The hip panels of a reception robot are thin formed ABS shells that must show no screws. This part sits inside a panel and fastens it to a steel deck. Datum: the body's axis at the deck's underside, y to the front, z up; sizes in mm.

- Panel: its inside at z = 0 is an ellipse, 158 in half width and 140 in half depth, centred 8 behind the axis. It leans outward by about 2 in 15 of height.
- Deck: 3 thick, reaching 95 to the front and 68 to either side, with 4.5 holes at (±42, 86). Screws come from above. The part lies below the deck.
- Load: a panel of under 0.5 kg, and knocks from passers-by.
- Temperature: normal rooms.
- Two in a robot, 200 a year.

Since the panel is ABS, the rib is ABS too and bonds well to it. It is printed in filament without paint, as nobody sees it.

Its front follows the panel's inside with 0.2 mm left for the adhesive. The bonded face is 120 mm long and 15 mm high, which spreads a knock over a broad strip of the 3 mm shell.

From there two arms, 30 mm wide, reach back under the deck to 77 mm from the axis, 9 mm behind the screws. Between them the rib is cut back to a strip about 17 mm deep. The inner corners of this cut are rounded by 8 mm.

The screws are 3.9 mm tapping screws in 3.1 mm holes. A 13 mm screw passes the 3 mm deck and bites 10 mm deep, so the 15 mm height holds it fully. The flat top is drawn up against the deck and sets the panel's height.

The model, in CadQuery:

```python
"""Hip rib, drawn in its place in the robot: the front is toward -y, and the deck's underside lies at z = 690."""

import math
import cadquery as cq

SIDES = (1, -1)  # the robot's left (+x) and right
PILOT = {2.2: 1.7, 2.9: 2.3, 3.9: 3.1}  # pilot holes for tapping screws
BOND = 0.2  # glue line
SHELL_WALL = 3
HIP = ((495, 128, 115, 2), (557, 132, 118, 2), (604, 139, 122, 2), (650, 151, 129, 2), (697, 163, 136, 2), (755, 170, 140, 2), (801, 164, 134, 2),
       (836, 152, 123, 2), (867, 138, 109, 2), (905, 119, 90, 2))
DRAW_SHIFT = 8  # the widest line of a half shell lies this far behind its rim, for draft
HIP_DECK_Z = 690
HIP_BOLTS = [(u * 42, -86) for u in SIDES]
RIB_H = 15


def stations(rows, count):
    """Rows at even steps on a smooth curve through the given ones."""
    steps = [max(abs(v - u) for u, v in zip(a, b)) for a, b in zip(rows, rows[1:])]
    rates = [[(v - u) / h for u, v in zip(a, b)] for a, b, h in zip(rows, rows[1:], steps)]
    slopes = [rates[0], *([(p + q) / 2 for p, q in zip(a, b)] for a, b in zip(rates, rates[1:])), rates[-1]]
    out = []
    for i in range(count):
        s, k = i * sum(steps) / (count - 1), 0
        while k < len(steps) - 1 and s > steps[k]:
            s, k = s - steps[k], k + 1
        t, h = s / steps[k], steps[k]
        out.append([(1 + 2 * t) * (1 - t) ** 2 * a + t * (1 - t) ** 2 * h * p + t * t * (3 - 2 * t) * b + t * t * (t - 1) * h * q
                    for a, b, p, q in zip(rows[k], rows[k + 1], slopes[k], slopes[k + 1])])
    return out


def hull(rows, wall=0, count=14, around=20, shift=0):
    """A smooth body lofted through rows; with wall, the room inside it. shift moves its widest line back."""
    grid = []
    for z, a, b, full in stations(rows, count):
        ring = []
        for j in range(around):
            t = 2 * math.pi * j / around
            reach = (abs(math.cos(t)) ** full + abs(math.sin(t)) ** full) ** (-1 / full)
            ring.append(cq.Vector(a * math.cos(t) * reach, shift + (b + shift) * math.sin(t) * reach, z))
        grid.append(ring)
    wires = []
    for i, ring in enumerate(grid):
        points = []
        for j, point in enumerate(ring):
            along = ring[(j + 1) % around] - ring[j - 1]
            out = along.cross(grid[min(i + 1, count - 1)][j] - grid[max(i - 1, 0)][j]).normalized()
            if i in (0, count - 1):
                out = cq.Vector(out.x, out.y, 0) * (1 / (1 - out.z ** 2))
            points.append(point - out * wall)
        edge = cq.Edge.makeSpline(points, periodic=True, parameters=list(range(around + 1)))
        wires.append(cq.Wire.assembleEdges([edge]))
    return cq.Workplane(obj=cq.Solid.makeLoft(wires))


def hip_hull(wall=0):
    return hull(HIP, wall, 16, 24, DRAW_SHIFT)


top = HIP_DECK_Z
bolts = HIP_BOLTS

inner = bolts[0][1] + 9
notch = (
    cq.Workplane("XY", origin=(0, inner - 38, top - RIB_H - 1))
    .box(60, 48, RIB_H + 2, centered=(True, False, False))
    .edges("|Z").fillet(8)
)
pilots = (
    cq.Workplane("XY", origin=(0, 0, top - RIB_H))
    .pushPoints(bolts)
    .circle(PILOT[3.9] / 2)
    .extrude(RIB_H)
)
rib = (
    cq.Workplane("XY", origin=(0, -200, top - RIB_H))
    .box(120, inner + 200, RIB_H, centered=(True, False, False))
    .intersect(hip_hull(SHELL_WALL + BOND))
    .cut(notch)
    .cut(pilots)
)

result = rib
```
